The cylinder body of a slitting knifeholder guides a ram that presses a blade down. Datum: top face, rear face, centre plane.

An oval piston, 25.7 mm wide on a 36 mm pitch and 22 mm tall, is centred 42.5 from the rear. It parks 0.5 above the top face and travels 25.4 down. Its 16 mm rods stand 24.5 and 60.5 from the rear. The rear one runs here in two bought bushes, 18 x 20 mm; the other is guided by a plate screwed underneath. A 13 mm return spring between the rods ends 91.5 below the top and pushes with up to 169 N.

The head above has four M4 screws, 5.8 and 69.3 from the rear, 16.2 to each side, and 3 mm dowels at 42.5, 17.6 to each side. The hanger behind has M5 screws 34 and 72 down and dowels 53 down, all 14 to each side. Down its middle runs a channel 7 wide and 1.5 deep, open at the bottom, through which the cylinder breathes. The plate underneath has four M4 screws, 5.8 and 75.5 from the rear, 16.2 to each side, and 3 mm breathing holes at 42.5, 3.4 to each side, into a dust bellows. A label 33 wide lies on the front, from the top face to 56.5 down.

Loads: 4.1 bar, and a 6.1 Nm couple on the rear rod. Width limit 50 mm, dusty air, 400 a year.

Seal life and rod guidance decide this piece. It is 6061-T6, milled from bar, 81 x 44.5 x 96 mm. The oval bore is 26 mm wide and 46.9 mm deep, so its floor stops the piston after 25.4 mm. I polish it to Ra 0.4 and hard-anodise it for the sliding seal; a 30° lead-in brings the ring in.

The side walls are 9.25 mm thick. As a strip over the 36 mm straight, free at its ends, the plain wall sees 0.41 x 36² / 8 / (9.25² / 6) = 4.7 MPa.

Below the floor, 49.1 mm of metal holds the bushes with their centres 28.1 mm apart, so the couple loads each with 6,100 / 28.1 = 217 N. The spring's hole is 14 mm and leaves a 4.5 mm floor, with 2 mm to the bush bore beside it.

A 3 mm hole through the rear wall vents the space under the piston, and two more through the spring's floor let the space below breathe.

CAD program (CadQuery, mm):

```python
"""Lower body: z counts up from the bottom face, x forward from 30.5 in front of the rear face, y from the centre plane."""

from math import radians, tan
import cadquery as cq

UP = (0, 0, 1)
DOWN = (0, 0, -1)
FRONT = (1, 0, 0)
FLANK = tan(radians(30))  # of the lead-ins
POINT = tan(radians(31))  # of a 118 degree drill
PITCH = {2: 0.4, 3: 0.5, 4: 0.7, 5: 0.8, 8: 1.25, 10: 1.5}


# each row of holes: kind, d, depth, way, places, pilot, lead
def drilled(d, depth, way, *places):
    return "drill", d, depth, way, places, depth, 0


def sunk(d, depth, way, *places):
    return "flat", d, depth, way, places, depth, 0


def reamed(d, depth, way, *places, lead=0):
    return "ream", d, depth, way, places, depth + 1, lead


def bored(d, depth, way, *places, lead=0):
    return "bore", d, depth, way, places, depth, lead


def tapped(d, depth, way, *places):
    return "tap", d, depth, way, places, depth + 3 * PITCH[d], 0


def pilot_d(kind, d):
    if kind == "tap":
        return round(d - PITCH[d], 1)
    if kind == "ream":
        return round(d - (0.1 if d <= 3 else 0.2 if d <= 13 else 0.5), 1)
    return d


def at_z(points, z):
    return [(x, y, z) for x, y in points]


WIDTH, STROKE = 44.5, 25.4
LOWER_H = 96
GASKET_T = 0.5
BODY_BACK = -30.5
BODY_FRONT = 50.5
CORNER_R = 3
CYL_X = 12
ROD_PITCH = 36
BORE_W = 26
PISTON_H = 22
GUIDE_X, ALIGN_X = CYL_X - ROD_PITCH / 2, CYL_X + ROD_PITCH / 2
BORE_H, BORE_LEAD = PISTON_H + STROKE - GASKET_T, 0.8
BUSH_D = 18
GUIDE_BUSH_L = 20
SPRING_HOLE = 14
SPRING_SEAT = 14
RETURN_SPRING = dict(wire=1.8, outer=13, active_coils=25, free_length=114, fitted_length=84)
SPRING_FLOOR = LOWER_H + GASKET_T - PISTON_H + SPRING_SEAT - RETURN_SPRING["fitted_length"]
SCREW_Y = 16.2
REAR_SCREWS, FRONT_SCREWS = ([(x, y) for y in (-SCREW_Y, SCREW_Y)] for x in (-24.7, 38.8))
PLATE_SCREWS = REAR_SCREWS + [(45, y) for y in (-SCREW_Y, SCREW_Y)]
DOWELS, BREATHERS = [(CYL_X, y) for y in (-17.6, 17.6)], [(CYL_X, y) for y in (-3.4, 3.4)]
MOUNT_SCREWS = [(y, z) for y in (-14, 14) for z in (-34, -72)]  # from the top
MOUNT_DOWELS = [(y, -53) for y in (-14, 14)]  # keep the body, and so the blade, plumb on the hanger
LABEL_W, LABEL_H, LABEL_T, LABEL_R = 33, 56.5, 0.4, 3
LOWER_HOLES = dict(
    bushes=reamed(BUSH_D, LOWER_H - BORE_H, DOWN, (GUIDE_X, 0, LOWER_H - BORE_H), lead=0.4),
    lower_bush=bored(BUSH_D, GUIDE_BUSH_L, UP, (GUIDE_X, 0, 0), lead=0.4),
    rod=drilled(17.5, LOWER_H - BORE_H, DOWN, (ALIGN_X, 0, LOWER_H - BORE_H)),
    spring=sunk(SPRING_HOLE, LOWER_H - BORE_H - SPRING_FLOOR, DOWN, (CYL_X, 0, LOWER_H - BORE_H)),
    body_screws=tapped(4, 16, DOWN, *at_z(REAR_SCREWS + FRONT_SCREWS, LOWER_H)),
    dowels=reamed(2.97, 5, DOWN, *at_z(DOWELS, LOWER_H)),
    plate_screws=tapped(4, 11, UP, *at_z(PLATE_SCREWS, 0)),
    breathers=drilled(3, SPRING_FLOOR, UP, *at_z(BREATHERS, 0)),
    mount_screws=tapped(5, 10, FRONT, *[(BODY_BACK, y, LOWER_H + z) for y, z in MOUNT_SCREWS]),
    mount_dowels=reamed(2.97, 5, FRONT, *[(BODY_BACK, y, LOWER_H + z) for y, z in MOUNT_DOWELS]),
    vent=drilled(3, 12, FRONT, (BODY_BACK, 0, LOWER_H - BORE_H + 3)))


def turn(profile):
    """Revolves (radius, height) points about the upright axis."""
    return cq.Workplane("XZ").polyline(profile).close().revolve(360, (0, 0, 0), (0, 1, 0))


def drill(body, *rows):
    for kind, d, depth, way, places, pilot, lead in rows:
        r, core = d / 2, pilot_d(kind, d) / 2
        mouth = [(r + lead, 0), (r, lead / FLANK)] if lead else [(r, 0)]
        step = [(core, depth), (core, pilot)] if core < r else []
        tip = pilot + core * POINT * (kind not in ("flat", "bore"))
        cutter = turn([(0, 0), *mouth, (r, depth), *step, (0, tip)]).val()
        for at in places:
            side = cq.Plane(at, (0, 1, 0), way)
            body = body.cut(cq.Workplane(obj=cutter.moved(side.location)))
    return body


def oval_bore():
    """The piston bore, with its lead-in at the top."""
    r = BORE_W / 2
    wall = [(r + BORE_LEAD * FLANK, 0), (r, -BORE_LEAD), (r, -BORE_H)]
    bore = (
        cq.Workplane("YZ", origin=(GUIDE_X, 0, LOWER_H))
        .polyline(wall + [(-y, z) for y, z in reversed(wall)])
        .close()
        .extrude(ROD_PITCH)
    )
    for x, side in ((GUIDE_X, 1), (ALIGN_X, -1)):
        end = (
            cq.Workplane("YZ", origin=(x, 0, LOWER_H))
            .polyline([(0, 0), *[(side * y, z) for y, z in wall], (0, -BORE_H)])
            .close()
            .revolve(180, (0, 0, 0), (0, 1, 0))
        )
        bore = bore.union(end)
    return bore


label = (
    cq.Workplane(origin=(BODY_FRONT - LABEL_T, 0, LOWER_H - LABEL_H))
    .box(LABEL_T, LABEL_W, LABEL_H + 2 * LABEL_R, centered=(False, True, False))
    .edges("|X")
    .fillet(LABEL_R)
)

body = (
    cq.Workplane(origin=(BODY_BACK, 0, 0))
    .box(BODY_FRONT - BODY_BACK, WIDTH, LOWER_H, centered=(False, True, False))
    .edges("|Z and >X")
    .fillet(CORNER_R)
    .cut(oval_bore())
    .cut(label)
)

result = drill(body, *LOWER_HOLES.values())
```
